The tail rotor of an unmanned helicopter has two blades, each built on a metal spar that is already designed. Wanted is the aerodynamic body round that spar, 24 a year.

Lengths are from the spar's first bolt, 84 mm from the rotor's axis:
- At 38 the spar steps down from 30 to 16 mm wide.
- Its thickness falls from 6 mm at 35 to 3 mm at 70, then stays the same to its end at 256, which is also the rotor's limit.
- The spar's centreline is the pitch axis. Lift should act on it, so that little force is needed to turn the blade.
- Rotor speed is 4800 rpm; peak thrust is 174 N for both blades.
- The spar takes the pull, and the body may be bonded to it.
- Spray and sun.

Since the spar takes the pull, the body only has to hold a shape and carry itself. PA12 printed from powder does that, forms the tapered spar slot in the same step, and needs no mould for 24 a year. Paint protects it from sun.

With a 62 mm chord the two blades need a mean lift coefficient of about 0.8 for 174 N, which a plain symmetrical section can give. The section is 11% thick. That leaves roughly 1.1 mm of nylon over the spar's front corners, where its cover is thinnest.

The spar lies at a quarter of the chord, where lift acts. Between 38 and 70 mm the section changes from a 30 mm wide oval, which meets the spar's shoulder, to the full profile.

The slot is 0.2 mm larger than the spar on every side, for glue. The body weighs about 60 g and pulls about 3.4 kN, spread over some 8700 mm² of bond: 0.4 MPa.

The model, in build123d:

```python
"""Tail blade."""

import math
from build123d import *

X = Vector(1, 0, 0)
BOND = 0.15                   # glue gap at the spar's shoulder; round the spar, in the slot, it is 0.2
BLADE_SKIN_T = 0.5
TONGUE = (30, 11)
TAIL_RADIUS = 340
TAIL_BOLTS = (84, 104)
TAIL_BLADE = dict(heel=-10, neck=38, full=70, tip=TAIL_RADIUS - TAIL_BOLTS[0], root=(30, 13), flat=10, chord=62, thick=0.11, curved_to=1)
TAIL_SPAR, TAIL_SPAR_ROOT_T = (16, 3), 6


def rad(degrees):
    return math.radians(degrees)


def outline(points, radius=0, plane=Plane.XY):
    """A polygon of (u, v) or (u, v, corner radius)."""
    corners, ends, edges = [Vector(p[0], p[1]) for p in points], [], []
    for k, p in enumerate(corners):
        r = points[k][2] if len(points[k]) > 2 else radius
        a, b = (corners[k - 1] - p).normalized(), (corners[(k + 1) % len(corners)] - p).normalized()
        half = rad(a.get_angle(b) / 2)
        ends.append((p + a * r / math.tan(half), p + (a + b).normalized() * (r / math.sin(half) - r), p + b * r / math.tan(half)) if r else (p, None, p))
    for (start, middle, end), following in zip(ends, ends[1:] + ends[:1]):
        if middle is not None:
            edges.append(Edge.make_three_point_arc(start, middle, end))
        if (following[0] - end).length > 1e-5:
            edges.append(Edge.make_line(end, following[0]))
    face = Face(Wire(edges))
    return plane * (face if face.normal_at().Z > 0 else -face)


def rectangle(u0, u1, v0, v1, radius=0, plane=Plane.XY):
    return outline([(u0, v0), (u1, v0), (u1, v1), (u0, v1)], radius, plane)


def block(x0, x1, y0, y1, z0, z1):
    return Solid.make_box(x1 - x0, y1 - y0, z1 - z0, Plane((x0, y0, z0)))


def blend(t):
    t = min(max(t, 0), 1)
    return t * t * (3 - 2 * t)


def airfoil(u, thick):
    """Half thickness of a NACA four-digit section, in chords, at u of the chord."""
    return 5 * thick * (0.2969 * math.sqrt(u) - 0.126 * u - 0.3516 * u ** 2 + 0.2843 * u ** 3 - 0.1015 * u ** 4)


def blade_half(b, u):
    """Half the blade's thickness at u of its chord; behind curved_to its faces run straight to the trailing edge."""
    curve = lambda u: b["chord"] * airfoil(u, b["thick"]) + 0.3 * u
    bend = b["curved_to"]
    return curve(u) if u < bend + 1e-6 else curve(bend) + (BLADE_SKIN_T + 0.05 - curve(bend)) * (u - bend) / (1 - bend)


def chord_point(b, u, side, less=0):
    return Vector(0, b["chord"] * (0.25 - u), side * (blade_half(b, u) - less))


def blade_point(b, x, turn):
    """A point on a blade at span x. turn runs from -1 at the lower trailing edge through 0 at the nose to 1 at the upper one; y is ahead."""
    angle, side = abs(turn) * math.pi, math.copysign(1, turn)
    u, (width, height) = turn ** 2, b["root"]
    root = Vector(0, width / 2 * math.cos(angle), side * (height / 2 - 0.6) * math.sin(angle) * (1 + 0.35 * math.cos(angle) ** 2) + side * 0.6 * u)
    return root + (chord_point(b, u, side) - root) * blend((x - b["neck"]) / (b["full"] - b["neck"])) + X * x


def blade_section(b, x):
    points = [blade_point(b, x, k / 16) for k in range(-16, 17)]
    return Wire([Edge.make_spline(points, parameters=list(range(33))), Edge.make_line(points[-1], points[0])])


def blade_stations(b):
    return [b["heel"], *(b["neck"] + (b["full"] - b["neck"]) * k / 6 for k in range(7)), b["tip"]]


def tongue_room(x, thickness=TONGUE[1], width=TONGUE[0]):
    return rectangle(-width / 2 - 0.2, width / 2 + 0.2, -thickness / 2 - 0.2, thickness / 2 + 0.2, 0.5, Plane.YZ.offset(x))


b, (width, thickness) = TAIL_BLADE, TAIL_SPAR
with BuildPart() as part:
    add(Solid.make_loft([blade_section(b, x) for x in blade_stations(b)[1:]], ruled=True))
    add(block(0, b["neck"] + BOND, -40, 40, -20, 20), mode=Mode.SUBTRACT)
    loft([tongue_room(x, t, width) for x, t in ((b["neck"] - 3, TAIL_SPAR_ROOT_T), (b["full"], thickness), (b["tip"] + 1, thickness))], ruled=True, mode=Mode.SUBTRACT)

result = part.part
```
